- A plain bearing for the end of a scrubbing brush in a pool robot.
- Datum: the outer face of the chassis boss, x 0, outward positive.
- Boss: hole 23.6 mm at x 0, narrowing inward by 0.55° a side; the wall's inner face is at about x -10.
- Journal: acetal, 19.0 mm at x 3, narrowing inward by 0.55° a side. On half of the journals a gear begins at x 3 and must not rub on the boss; on the others it sits further out.
- Load: 0.1 N m at a 12 mm pitch radius, about 9 N across the shaft, in the worst place at x 25. Up to 124 rpm.
- Chlorinated water with fine sand; no grease.
- It must stay in the boss when the gear is pulled out by hand.
- 120,000 a year.

The load is small: 9 N at x 25 press the outer end of a 12 mm long bush with some 26 N, which is well under 1 MPa on a 19 mm journal. Water and sand decide the material. HDPE takes up almost no water, so the bore keeps its size, and it runs on acetal without grease. It is cheap to mould at this number.

The outside follows the taper of the hole and is 0.08 mm larger in diameter, so it presses in and stays. A short chamfer at the inner end starts it.

The bore follows the taper of the journal with about 0.15 mm of play all round as moulded. Pressed into the boss, it closes by some 0.03 mm a side, which leaves about 0.12 mm. That keeps the brush in line and lets fine sand wash through. The bore's outer edge is opened to guide the journal in.

A flange 2.6 mm thick stops the bush on the boss and is the face against which the gear can run. It leaves the gear 0.4 mm of end play. The mould parts under the flange.

The part in OpenSCAD (millimetres):

```openscad
// Brush bush. Its z is the brief's x: z 0 lies on the boss's outer face, positive outward. WALL_IN_X and COLLAR_X (that face) are measured from the robot's middle.

$fn = 96;

WALL = 2.5;
SEAT_DRAFT = 0.55;  // taper of the fits, degrees a side
WALL_IN_X = 128.6;
COLLAR_X = 139;
PLUG_R = 9.5;
BRUSH_SEAT_R = 11.8;

low = WALL_IN_X + 0.9 - COLLAR_X;
high = WALL + 0.1;
seat = BRUSH_SEAT_R + 0.04;

function lean(height, draft = 1) = abs(height) * tan(draft);

rotate_extrude()
    polygon([
        [PLUG_R + 0.02, low],
        [seat - 0.6, low],
        [seat - lean(low + 0.8, SEAT_DRAFT), low + 0.8],
        [seat, 0],
        [seat + 2, 0],
        [seat + 2, high],
        [PLUG_R + 0.6, high],
        [PLUG_R + 0.14, high - 0.5]
    ]);
```
